This body of a fanless servo motor holds the stator against 110 N m and sheds 370 W into 40 °C air; 3000 are needed a year, each within a 192 mm square. Measured from its front face along the shaft axis, the stator (165.28 mm across) lies from 41 to 341 between 2.5 mm snap rings and enters from the rear while the body is hot, a 6 mm pin at 323 underneath keys it, and 168 mm shield spigots, 8 long with O-rings, enter both ends, 409 apart, with M8 screws at (±57, ±78.5) and in front also at (±78.5, ±57). On top at 370 sits a 70 mm square connector with four M4 screws on a 61 mm square, an M4 earth screw 13 to the right (seen from the front) and 16 forward of its centre, and a 22.2 mm lead bush at 378; M12 mounting bolts on a 215 mm circle at 45° need access from behind, and a hoist lifts the 59 kg motor.

The section is the same from end to end, so I extrude it in 6063-T6, which conducts heat well and needs no draft. Three grooves, 7.5 mm deep, near both edges of each flat add cooling surface. Each corner is cut back to 63 mm from the axis planes, which leaves 13 mm from a mounting bolt's centre to the channel walls.

The extruded bore of 161 mm leaves stock to bore and hone to 165 mm. The stator's 0.28 mm of interference then grips it, with at most 0.28 / 165 × 70 GPa = 119 MPa in the wall. Behind the stack the bore opens to 166 mm, so the stator enters freely before it meets the honed seat. Grooves of 168.2 mm take the snap rings.

Both ends are bored to 168 mm, 10 deep, for the 8 mm spigots. Two M8 lifting holes sit in opposite upper channels. Their threads pass 1 mm from a fin groove, so the lift needs a proof test.

The model, in build123d:

```python
"""Housing. Z runs to the rear from its front face, and Y points up.

Stations count from the motor's mounting face, FLANGE_T ahead of the housing's front face; across is to the right seen from the front, which is -X.
"""

from math import dist, radians, tan
from build123d import *

PITCH = {3: 0.5, 4: 0.7, 5: 0.8, 8: 1.25, 10: 1.5}
TAP_DRILL = {3: 2.5, 4: 3.3, 5: 4.2, 8: 6.8, 10: 8.5}
DRILL_POINT = 118
FLANGE_T = 17
TIE_X = 57
TIE_Y = 78.5
TIE_DEPTH = 21
REAR_TIES = [(i * TIE_X, j * TIE_Y) for i in (1, -1) for j in (1, -1)]
FRONT_TIES = REAR_TIES + [(y, x) for x, y in REAR_TIES]
REGISTER_D = 168
HOUSING, HOUSING_L = 191, 409
CHANNEL, CHANNEL_FLOOR, CHANNEL_R = 63, 70, 8
FIN_GROOVES, FIN_DEPTH, FIN_TIP_R, FIN_ROOT_R = [(35.5, 41), (45.5, 52), (54.5, 60.5)], 7.5, 0.8, 2.5
EXTRUDED_BORE, ENTRY_BORE, REGISTER_DEPTH = 161, 166, 10
REGISTER_CONTOUR = [(REGISTER_D / 2 + 0.6, 0), (REGISTER_D / 2, 1.2), (REGISTER_D / 2, REGISTER_DEPTH), (EXTRUDED_BORE / 2, REGISTER_DEPTH)]
UNHONED_BORE, ENTRY_END = 164.9, 352
ENTRY_CONTOUR = [*[(r, HOUSING_L - z) for r, z in REGISTER_CONTOUR[:-1]], (ENTRY_BORE / 2, HOUSING_L - REGISTER_DEPTH), (ENTRY_BORE / 2, ENTRY_END),
                 (UNHONED_BORE / 2, ENTRY_END - 3)]
EYE_X = 83
EYE_DEPTH = 15
EYE_SINK = 9.5
EYE_HOLES = [(-EYE_X, 311), (EYE_X, 79)]  # across, station
LEAD_HOLE, LEAD_HOLE_AT = 22.5, 395
STATOR_D = 165
STACK_AT = 58
STACK_L = 300
PIN_D = 6
PIN_AT = 340
PIN_PRESS = 0.02
STATOR_GROOVE_D = 168.2
STATOR_GROOVE_W = 2.65
STATOR_RING_T = 2.5
STATOR_RINGS_AT = [STACK_AT, STACK_AT + STACK_L + 0.2 + STATOR_GROOVE_W]  # rear faces; the stack stops on the first ring
STATOR_GROOVES_AT = [STATOR_RINGS_AT[0] - STATOR_RING_T + STATOR_GROOVE_W / 2, STATOR_RINGS_AT[1] - STATOR_GROOVE_W / 2]
PAD_AT = 387
PAD_SCREWS = 61
PAD_DEPTH = 10
EARTH = (13, -16)
HANGING = (Align.CENTER, Align.CENTER, Align.MAX)


def outline(points, plane=Plane.XY):
    """A closed sketch through (u, v) or (u, v, corner radius)."""
    with BuildSketch() as sketch:
        with BuildLine():
            Polyline([p[:2] for p in points], close=True)
        make_face()
        for radius in sorted({p[2] for p in points if len(p) == 3}):
            corners = [p[:2] for p in points if p[2:] == (radius,)]
            fillet([v for v in sketch.vertices() if any(dist(c, (v.X, v.Y)) < 0.001 for c in corners)], radius)
    return plane * sketch.sketch


def section(points):
    """Half of a round piece's section, to revolve about Z."""
    return outline(points, Plane.XZ)


def bored(contour):
    """The section between a bore's contour and the axis."""
    return section([*contour, (0, contour[-1][1]), (0, contour[0][1])])


def drilled_depth(d, depth):
    """How deep the tap drill goes for a thread of that depth."""
    return depth + 2 * PITCH[d]


def tapped(d, depth):
    """A blind tapped hole down from z = 0."""
    r, floor = TAP_DRILL[d] / 2, drilled_depth(d, depth)
    with BuildPart() as hole:
        revolve(section([(0, 0), (d / 2, 0), (d / 2, -depth), (r, -depth), (r, -floor), (0, -floor - r / tan(radians(DRILL_POINT / 2)))]), Axis.Z)
    return hole.part


def square(pitch):
    """The corners of a square hole pattern."""
    return [(i * pitch / 2, j * pitch / 2) for i, j in ((1, 1), (-1, 1), (-1, -1), (1, -1))]


def housing_section():
    """The extruded profile: four flats with fins, and a channel behind each mounting bolt."""
    top = HOUSING / 2
    half = []
    for near, far in FIN_GROOVES:
        half += [(near, top, FIN_TIP_R), (near, top - FIN_DEPTH, FIN_ROOT_R), (far, top - FIN_DEPTH, FIN_ROOT_R), (far, top, FIN_TIP_R)]
    half += [(CHANNEL, top, FIN_TIP_R), (CHANNEL, CHANNEL_FLOOR, CHANNEL_R)]
    side = [(-x, y, r) for x, y, r in reversed(half)] + half
    side += [(y, -x, r) for x, y, r in side]
    with BuildSketch() as profile:
        add(outline((side + [(-x, -y, r) for x, y, r in side])[::-1]))
        Circle(EXTRUDED_BORE / 2, mode=Mode.SUBTRACT)
    return profile.sketch


def on_housing(across, station, height=HOUSING / 2):
    """A point of the housing's upper side, in the housing's own frame."""
    return (-across, height, station - FLANGE_T)


PAD_HOLES = [on_housing(x, PAD_AT + y) for x, y in [*square(PAD_SCREWS), EARTH]]

with BuildPart() as housing:
    extrude(housing_section(), HOUSING_L, dir=(0, 0, 1))
    # The stator seat is bored and honed right through, with a snap ring's groove at each end of the stack
    Hole(STATOR_D / 2)
    with Locations([(0, 0, station - FLANGE_T) for station in STATOR_GROOVES_AT]):
        Cylinder(STATOR_GROOVE_D / 2, STATOR_GROOVE_W, mode=Mode.SUBTRACT)
    with Locations(on_housing(0, PIN_AT, -HOUSING / 2)), Locations(Plane.XZ):
        Hole((PIN_D - PIN_PRESS) / 2, HOUSING / 4)
    revolve(bored(REGISTER_CONTOUR), Axis.Z, mode=Mode.SUBTRACT)
    revolve(bored(ENTRY_CONTOUR), Axis.Z, mode=Mode.SUBTRACT)
    with Locations(Plane.XY.reverse()), Locations(FRONT_TIES):
        add(tapped(8, TIE_DEPTH), mode=Mode.SUBTRACT)
    with Locations((0, 0, HOUSING_L)), Locations(REAR_TIES):
        add(tapped(8, TIE_DEPTH), mode=Mode.SUBTRACT)
    with Locations([on_housing(x, y, CHANNEL) for x, y in EYE_HOLES]), Locations(Plane.ZX):
        add(tapped(8, EYE_DEPTH), mode=Mode.SUBTRACT)
        Cone(0, EYE_SINK / 2, EYE_SINK / 2, align=HANGING, mode=Mode.SUBTRACT)
    with Locations(PAD_HOLES), Locations(Plane.ZX):
        add(tapped(4, PAD_DEPTH), mode=Mode.SUBTRACT)
    with Locations(on_housing(0, LEAD_HOLE_AT)), Locations(Plane.ZX):
        Hole(LEAD_HOLE / 2, HOUSING / 4)

result = housing.part
```
